The plate carries the three shoes of a scooter's centrifugal clutch and drives them with 10 N m. The datum is the sleeve shoulder on which it sits; "below" means towards the pulley.

The sleeve's end is 28 mm across with two flats 25 mm apart. A nut tightened to 55 N m clamps the plate. The pulley's sliding half rises to 0.5 mm below the datum within radius 23 mm, and a spring of 53 mm mean diameter presses up with 264 N through a 0.6 mm sheet collar.

Three pivot pins, 7.9 mm, stand at radius 38.5 mm. Three damper pins, 4 mm, stand at radius 40.5 mm, 96° on from each pivot; "on" means counter-clockwise, seen from the nut. Both kinds seat 4.5 mm below the datum. Each pivot is pulled outward with 1,000 N, acting 15.5 mm below the datum.

The bell around it is 105 mm inside. A dealer's tool with three 6 mm pins must hold the plate; the shoes have open pockets at radius 36 to 43 mm, 11° to 67° on from each pivot. Quantity: 100,000 a year.

The centre must sit 4.5 mm above the pin seats, or the sliding half would strike it. A pressing gives that step from one sheet. I use S355, 3.2 mm thick, because each pivot tries to bend the rim; DC01 would yield earlier. It is drawn in two steps, pierced and phosphated.

The raised centre reaches about radius 32 mm, and the rim 48.25 mm, which leaves more than 4 mm to the bell. The rim is flat from radius 33.3 mm. The inner edge of a 14 mm pin collar would overhang the bend, but an outward pull loads the outer edge, which seats fully.

The centre hole has flats 25.2 mm apart, 0.2 mm over the sleeve's, so torque has a positive path besides the nut's friction. Pin holes are 0.1 mm over their pins. The smallest is 4.1 mm, wider than the sheet is thick, so its punch survives.

Three 7 mm holes at radius 39 mm, 26° on from the pivots, take the tool. Six more 7 mm holes pierce the centre.

The part in OpenSCAD (millimetres):

```openscad
// Drive plate. z = 0 is the face on which the pins seat; the sleeve shoulder, the brief's datum, is at z = 4.5. The nut's side is up.

$fn = 96;
eps = 0.01;

PLATE_D = 96.5;
PLATE_T = 3.2;
PLATE_EDGE = 0.6;
RAISE = 4.5;
RAISE_R = 32;
RAISE_BEND = 4.2;
PLATE_HOLE = 7;
VENTS = 6;
VENT_R = 25;
VENT_ANGLE = 30;
TOOL_HOLE_R = 39;
TOOL_HOLE_ANGLE = 26;
PLATE_PLAY = 0.2;  // on the flats
PUNCH_PLAY = 0.1;  // in round punched holes
THREAD_D = 28;
FLATS_AF = 25;
SHOES = 3;
PIVOT_R = 38.5;
PIVOT_D = 7.9;
POST_R = 40.5;
POST_ANGLE = 96;
POST_SPIGOT = 4;

PLATE_SKIN = [[0, RAISE + PLATE_T], [RAISE_R - 0.5, RAISE + PLATE_T], [RAISE_R + 0.5, PLATE_T], [PLATE_D / 2, PLATE_T]];
PLATE_BENDS = [RAISE_BEND, 1];
// diameter, radius of the circle, first angle, count
PLATE_HOLES = [
    [PLATE_HOLE, VENT_R, VENT_ANGLE, VENTS],
    [PLATE_HOLE, TOOL_HOLE_R, TOOL_HOLE_ANGLE, SHOES],
    [PIVOT_D + PUNCH_PLAY, PIVOT_R, 0, SHOES],
    [POST_SPIGOT + PUNCH_PLAY, POST_R, POST_ANGLE, SHOES],
];

// The underside's corners sit inward of the skin's, so that the slope is as thick as the flats
inset = PLATE_T * tan(atan2(RAISE, 1) / 2);
underside = [[PLATE_D / 2, 0], [RAISE_R + 0.5 - inset, 0], [RAISE_R - 0.5 - inset, RAISE], [0, RAISE]];

// Each corner of the profile with its radius, 0 for a sharp one
corners = [
    [PLATE_SKIN[0], 0],
    [PLATE_SKIN[1], PLATE_BENDS[0]],
    [PLATE_SKIN[2], PLATE_BENDS[1]],
    [PLATE_SKIN[3], PLATE_EDGE],
    [underside[0], 0],
    [underside[1], PLATE_BENDS[1] + PLATE_T],
    [underside[2], PLATE_BENDS[0] - PLATE_T],
    [underside[3], 0],
];

function unit(v) = v / norm(v);

// Points of the arc of radius r that rounds corner b between a and c
function fillet(a, b, c, r, steps = 8) =
    r == 0 ? [b] :
    let (
        u = unit(a - b),
        v = unit(c - b),
        half = acos(u * v) / 2,
        inward = unit(u + v),
        centre = b + inward * r / sin(half),
        middle = atan2(-inward[1], -inward[0]),
        swing = sign(cross(u, v)) * (90 - half)
    )
    [for (i = [0 : steps])
        let (angle = middle + swing * (1 - 2 * i / steps))
        centre + r * [cos(angle), sin(angle)]];

module profile() {
    n = len(corners);
    polygon([
        for (i = [0 : n - 1])
            each fillet(corners[(i + n - 1) % n][0], corners[i][0], corners[(i + 1) % n][0], corners[i][1])
    ]);
}

module bore() {
    intersection() {
        circle(d = THREAD_D + PUNCH_PLAY);
        square([PLATE_D, FLATS_AF + PLATE_PLAY], center = true);
    }
}

module holes(d, radius, angle, count) {
    for (i = [0 : count - 1])
        rotate(angle + i * 360 / count)
            translate([radius, 0])
                circle(d = d);
}

difference() {
    rotate_extrude($fn = 192)
        profile();

    translate([0, 0, -eps])
        linear_extrude(height = RAISE + PLATE_T + 2 * eps) {
            bore();
            for (h = PLATE_HOLES)
                holes(h[0], h[1], h[2], h[3]);
        }
}
```
